The body of a diaphragm valve takes gas (vacuum to 15 bar, 150 °C, ozone and trimethylaluminium) from a block, past a soft seat and back; 3,000 are needed a year. From the centre of its underside, the block fixes a 28.6 mm square base, M4 screws with 7 mm heads on a 21.8 mm square, 4.6 mm ports at x = 0 and -7.75, and seal counterbores 7.4 × 0.6 that must be leak-testable from above. Higher up it holds a seat ring (4.8 bore, 8 outside, tapering to 7 over its top 0.79, crest at z = 30.29, underside at 28.8), two 19.7 mm diaphragms with rims at z = 30 that flex inside 17.6 mm, a 19.94 mm bonnet whose flange starts at z = 36.4 and whose 2 mm pin lies at z = 35, reaching x = 11.4, and an M25 × 1.5 nut from z = 29.2 up, clamping with 7 kN.

Corrosive, very clean gas calls for 316L, electropolished. The body is turned from bar and its base milled square. Ledge, recess and thread come from one chucking, so the clamp on the diaphragms is even.

The neck is 22 mm, because the screw heads reach in to 11.9 mm from the axis. The rim stops at z = 36, which leaves 0.4 mm under the bonnet's flange, so all the clamp force goes into the diaphragm rims. A notch 2.1 mm wide takes the pin.

Gas rises through a straight 4 mm hole, crosses the seat into a ring chamber with its floor at z = 28, and leaves by a 3.5 mm drilling at x = -6.6 that runs into the offset port. Two walls 0.4 mm thick hold the seat, and the outer one is thin enough to stake over its taper. A 0.25 mm groove underneath links both counterbores to a 1.5 mm leak-test hole.

The part in build123d (millimetres):

```python
"""Body."""

from math import radians, tan
from build123d import *

NUT_M, NUT_P = 25, 1.5
EDGE = 0.2
DRILL_POINT = 0.18  # height of a 140 degree point for each mm of diameter
BASE, BASE_H, BASE_CORNER = 28.6, 6.4, 0.4
BOLT_PITCH, BOLT_D = 21.8, 4.5  # surface mount 1.125, four M4
PORT_PITCH, PORT_D, PORT_DEPTH = 7.75, 4.6, 5  # surface mount 1.125, two ports
C_SEAL_D, C_SEAL_DEPTH = 7.4, 0.6  # C-seal counterbores
PORTS = [(0, 0), (-PORT_PITCH, 0)]
LEAK_AT, LEAK_D = (-5.1, -12.7), 1.5
LEAK_END, LEAK_GROOVE_W, LEAK_GROOVE_DEPTH = (-PORT_PITCH / 2, 0), 1, 0.25  # opens into both counterbores
NECK_D, NECK_TOP, NECK_FILLET, CONE_TOP = 22, 22.2, 0.4, 25.2
THREAD_DEPTH, THREAD_ROOT_W, BARE_THREAD_TOP, BARE_TURNS = 0.9, 0.3, 30, 3
THREAD_END = BARE_THREAD_TOP - BARE_TURNS * NUT_P
BODY_H, RECESS_D, LEDGE_Z, LEDGE_ROUND = 36, 20, 30, 0.3
CHAMBER_D, CHAMBER_Z, CHAMBER_FILLET = 17.6, 28, 0.5
INLET_D, OUTLET_D, OUTLET_X, OUTLET_Z = 4, 3.5, -6.6, 4
SEAT_BOSS_D, INNER_WALL_TOP, OUTER_WALL_TOP = 8.8, 30.05, 30.15
SEAT_ID, SEAT_OD, SEAT_CREST_D = 4.8, 8, 7
SEAT_Z = 28.8
SEAT_H = 1.49
SEAT_SHOULDER = 0.7
KEY_D = 2
NOTCH_W, NOTCH_H = KEY_D + 0.1, 2.3  # in the body's rim, for the pin


def root(major, pitch):
    """Diameter of the relief and the start chamfer of a male thread."""
    return round(major - 1.35 * pitch, 1)


def turned(profile, mode=Mode.ADD):
    """Revolves a half section of (diameter, z) points about z."""
    with BuildSketch(Plane.XZ) as section:
        Polygon(*[(d / 2, z) for d, z in profile], align=None)
    revolve(section.sketch.faces(), Axis.Z, mode=mode)


def drilled(d, depth, mouth=None):
    """Blind holes with a 140 degree point, down from the current locations."""
    hanging = (Align.CENTER, Align.CENTER, Align.MAX)
    Cylinder(d / 2, depth, align=hanging, mode=Mode.SUBTRACT)
    with Locations((0, 0, -depth)):
        Cone(0, d / 2, DRILL_POINT * d, align=hanging, mode=Mode.SUBTRACT)
    if mouth:
        Cone(0, mouth / 2, mouth / 2, align=hanging, mode=Mode.SUBTRACT)


def circles(part, d, z):
    """The round edges of one diameter at one height."""
    return part.edges().filter_by(GeomType.CIRCLE).filter_by(lambda e: abs(e.radius - d / 2) + abs(e.arc_center.Z - z) < 1e-3)


def thread_turn():
    """One turn of the groove of the body's thread."""
    r, flank = NUT_M / 2, THREAD_DEPTH + 0.05
    mouth = THREAD_ROOT_W + 2 * flank * tan(radians(30))
    with BuildPart() as p:
        with BuildLine():
            Helix(NUT_P, NUT_P, r)
        with BuildSketch(Plane.XZ):
            with Locations((r - THREAD_DEPTH + flank / 2, 0)):
                Trapezoid(mouth, flank, 60, rotation=90)
        sweep(is_frenet=True)
    return p.part


staked = True

shoulder = SEAT_Z + SEAT_SHOULDER
lean = staked * (SEAT_OD - SEAT_CREST_D) * (OUTER_WALL_TOP - shoulder) / (SEAT_H - SEAT_SHOULDER)
with BuildPart() as p:
    with BuildSketch() as flange:
        Rectangle(BASE, BASE)
        chamfer(flange.vertices(), BASE_CORNER)
    extrude(amount=BASE_H)
    chamfer(p.edges().filter_by(Plane.XY), EDGE)
    turned([(0, BASE_H), (NECK_D, BASE_H), (NECK_D, NECK_TOP), (NUT_M, CONE_TOP), (NUT_M, BODY_H), (0, BODY_H)])
    fillet(circles(p, NECK_D, BASE_H), NECK_FILLET)
    chamfer(circles(p, NUT_M, BODY_H), (NUT_M - root(NUT_M, NUT_P)) / 2)
    # the thread runs on to the top of the body, plain inside the nut
    with Locations(*[(0, 0, THREAD_END + i * NUT_P) for i in range(BARE_TURNS)]):
        add(thread_turn(), mode=Mode.SUBTRACT)
    # recess, gas chamber, and the seat groove whose outer wall is staked over the seat
    turned([(0, INNER_WALL_TOP), (SEAT_ID, INNER_WALL_TOP), (SEAT_ID, SEAT_Z), (SEAT_OD, SEAT_Z), (SEAT_OD, shoulder),
            (SEAT_OD - lean, OUTER_WALL_TOP), (SEAT_BOSS_D - lean, OUTER_WALL_TOP), (SEAT_BOSS_D, shoulder),
            (SEAT_BOSS_D, CHAMBER_Z), (CHAMBER_D, CHAMBER_Z), (CHAMBER_D, LEDGE_Z), (RECESS_D, LEDGE_Z),
            (RECESS_D, BODY_H), (0, BODY_H)], Mode.SUBTRACT)
    chamfer(circles(p, RECESS_D, BODY_H), 2 * EDGE)
    fillet(circles(p, CHAMBER_D, LEDGE_Z), LEDGE_ROUND)
    fillet(circles(p, CHAMBER_D, CHAMBER_Z) + circles(p, SEAT_BOSS_D, CHAMBER_Z), CHAMBER_FILLET)
    with Locations((NUT_M / 2, 0, BODY_H)):  # notch for the bonnet's pin
        Box(NUT_M / 2, NOTCH_W, 2 * NOTCH_H, mode=Mode.SUBTRACT)
    # gas passages
    Hole(INLET_D / 2)
    with Locations((OUTLET_X, 0, CHAMBER_Z)):
        drilled(OUTLET_D, CHAMBER_Z - OUTLET_Z)
    with Locations(*[Pos(port) * Rot(180, 0, 0) for port in PORTS]):
        drilled(PORT_D, PORT_DEPTH)
        Hole(C_SEAL_D / 2, C_SEAL_DEPTH)
    # bolt holes, leak-test hole and its groove to each seal
    with Locations((0, 0, BASE_H)):
        with GridLocations(BOLT_PITCH, BOLT_PITCH, 2, 2):
            drilled(BOLT_D, BASE_H, BOLT_D + 2 * EDGE)
        with Locations(LEAK_AT):
            drilled(LEAK_D, BASE_H, LEAK_D + 2 * EDGE)
    with BuildSketch():
        SlotCenterPoint((Vector(LEAK_AT) + Vector(LEAK_END)) / 2, LEAK_END, LEAK_GROOVE_W)
    extrude(amount=LEAK_GROOVE_DEPTH, mode=Mode.SUBTRACT)

result = p.part
```
